The belt drive of a robot vacuum's roller sits in a moulded case with one open side. This part closes it and steadies the shafts inside. Coordinates are (forward, up) from the roller's axis; depth runs outward from the case's back.

- Case rim at depth 13.9, following arcs of 13 mm about the roller (0, 0), 17.5 mm about the intermediate gear (27.2, 16.3) and 13.5 mm about the motor (36.7, 31.6).
- Case bosses, 4.8 mm across with 1.7 mm holes, at (-13.2, 4.8), (44.4, 10.1) and (33.1, 45.1).
- The roller's pulley needs a fixed 3 mm pin, 10 mm long, with its tip at depth 6.1. The pulley's hub ends at 10.2, inside a 14.4 mm recess.
- The gear's 3 mm pin, pressed into the case, ends at depth 16.0 and needs support there.
- The motor's pinion ends at 6.2 and must not creep off its shaft, which is 2.3 mm thick and ends at 12.
- Belt pull 14 N. Nothing may pass depth 18.
- Yearly need: 60,000.

A flat lid with a few bosses is a simple two-plate moulding. ABS is stiff enough for 14 N close to the screws. The plate is 2 mm thick and follows the case's rim, with a lobe and a 2.4 mm hole at each boss.

The pulley's pin needs length to stand straight. A 6.4 mm boss reaches inward to depth 10.4, 0.2 mm short of the pulley's hub, and a pad outside adds 1.2 mm. Together they give a seat 5.7 mm deep, 0.03 mm under the pin's size, with a closed end.

The gear's pin is already held in the case, so here it only needs a 3.1 mm blind hole under a second pad. Both pads end at depth 17.1.

Over the motor a hollow post comes down to 6.7. It stops the pinion after 0.5 mm, before it can leave its mesh, and its 3.4 mm bore clears the turning shaft.

The model, in build123d:

```python
"""Drive plate. From the roller's axis x runs rearward, so the brief's forward distances are negative here; y runs up, and z is the depth."""

import math
from build123d import *

WALL = 2
DRAFT = 1
FINE = 0.6
BIG, SMALL = 2.9, 2.2  # thread-forming screws
CLEAR = {BIG: 3.2, SMALL: 2.4}
BOSS = {BIG: 6, SMALL: 4.8}
GRIP = 0.03
LEAD_IN = 0.35  # chamfer at the mouth of a bore
WHEEL_M, PINION_Z, WHEEL_Z = 0.6, 12, 48  # module; teeth of the motor's pinion and of the intermediate gear, 4:1
STAGE = WHEEL_M * (PINION_Z + WHEEL_Z) / 2
CASE_R = 17.5
DRIVE_H = 13.9
BELT_C = 31.68
IDLER_W = 3.5
IDLER_AT = 2.4
PULLEY_PIN = (6.1, 10.4, 16.1)
BELT_ANGLE, MOTOR_ANGLE = 149, 122


def polar(r, angle, about=(0, 0)):
    return about[0] + r * math.cos(math.radians(angle)), about[1] + r * math.sin(math.radians(angle))


def discs(d, *centres):
    with BuildSketch() as outline:
        with Locations(*centres or [(0, 0)]):
            Circle(d / 2)
    return outline.sketch


def polygon(*corners):
    """A corner with a third item "arc" is the middle of an arc between its neighbours."""
    with BuildSketch() as outline:
        with BuildLine():
            for a, b, c in zip(corners, corners[1:] + corners[:1], corners[2:] + corners[:2]):
                if len(b) == 3:
                    ThreePointArc(a, b[:2], c)
                elif len(a) == 2:
                    Line(a, b)
        make_face()
    return outline.sketch


def hull(*circles):
    """A taut band round circles (x, y, r), given counter-clockwise."""
    out = [math.degrees(math.atan2(b[1] - a[1], b[0] - a[0]) - math.acos((a[2] - b[2]) / math.dist(a[:2], b[:2])))
           for a, b in zip(circles, circles[1:] + circles[:1])]
    corners = []
    for (x, y, r), start, end in zip(circles, out[-1:] + out, out):
        middle = polar(r, start + (end - start) % 360 / 2, (x, y))
        corners += [polar(r, start, (x, y)), (*middle, "arc"), polar(r, end, (x, y))] if r else [(x, y)]
    return polygon(*corners)


def prism(outline, start, end, draft=0.0, on=Plane.XY):
    """The outline from height start to end, narrowing on its way by the draft."""
    solids = []
    for face in outline.faces():
        solid = Solid.extrude(Pos(0, 0, start) * face, (0, 0, end - start))
        if draft:
            walls = [f for f in solid.faces() if abs(f.normal_at().Z) < 1e-6]
            solid = solid.draft(walls, Plane((0, 0, start), z_dir=(0, 0, end - start)), draft)
        solids.append(on.location * solid)
    return Part(solids)


def pad(outline, start, end, draft=0.0, on=Plane.XY):
    add(prism(outline, start, end, draft, on))


def pocket(outline, start, end, draft=0.0, on=Plane.XY):
    add(prism(outline, start, end, draft, on), mode=Mode.SUBTRACT)


def lead_in(d, centres, mouth, inward):
    """Chamfers the mouths of holes that run on toward the height inward."""
    way = (0, 0, inward - mouth)
    add([Solid.make_cone(d / 2 + LEAD_IN, d / 2 - LEAD_IN, 2 * LEAD_IN, Plane((x, y, mouth), z_dir=way)) for x, y in centres], mode=Mode.SUBTRACT)


IDLER = polar(BELT_C, BELT_ANGLE)
ROLLER_MOTOR = polar(STAGE, MOTOR_ANGLE, IDLER)
PLATE_SCREWS = [polar(14, 20), polar(18.3, 200, IDLER), polar(14, 75, ROLLER_MOTOR)]


def drive_outline(inset=0.0):
    return hull((0, 0, 13 - inset), (*ROLLER_MOTOR, 13.5 - inset), (*IDLER, CASE_R - inset))


with BuildPart() as plate:
    pad(drive_outline() + discs(BOSS[SMALL], *PLATE_SCREWS), DRIVE_H, DRIVE_H + WALL)
    pad(discs(6.4, (0, 0), IDLER), DRIVE_H + WALL, DRIVE_H + WALL + 1.2)
    pad(discs(6.4), DRIVE_H, PULLEY_PIN[1], DRAFT)
    pocket(discs(3 - GRIP), *PULLEY_PIN[1:])
    lead_in(3, [(0, 0)], *PULLEY_PIN[1:])
    lead_in(3, [IDLER], DRIVE_H, DRIVE_H + WALL)
    pocket(discs(3.1, IDLER), DRIVE_H, DRIVE_H + WALL + 0.2)
    pad(discs(6.2, ROLLER_MOTOR), DRIVE_H, IDLER_AT + IDLER_W + 0.8, DRAFT)  # keeps the pinion in mesh
    pocket(discs(3.4, ROLLER_MOTOR), IDLER_AT + IDLER_W + 0.8, DRIVE_H, FINE)
    pocket(discs(CLEAR[SMALL], *PLATE_SCREWS), DRIVE_H, DRIVE_H + WALL)

result = plate.part
```
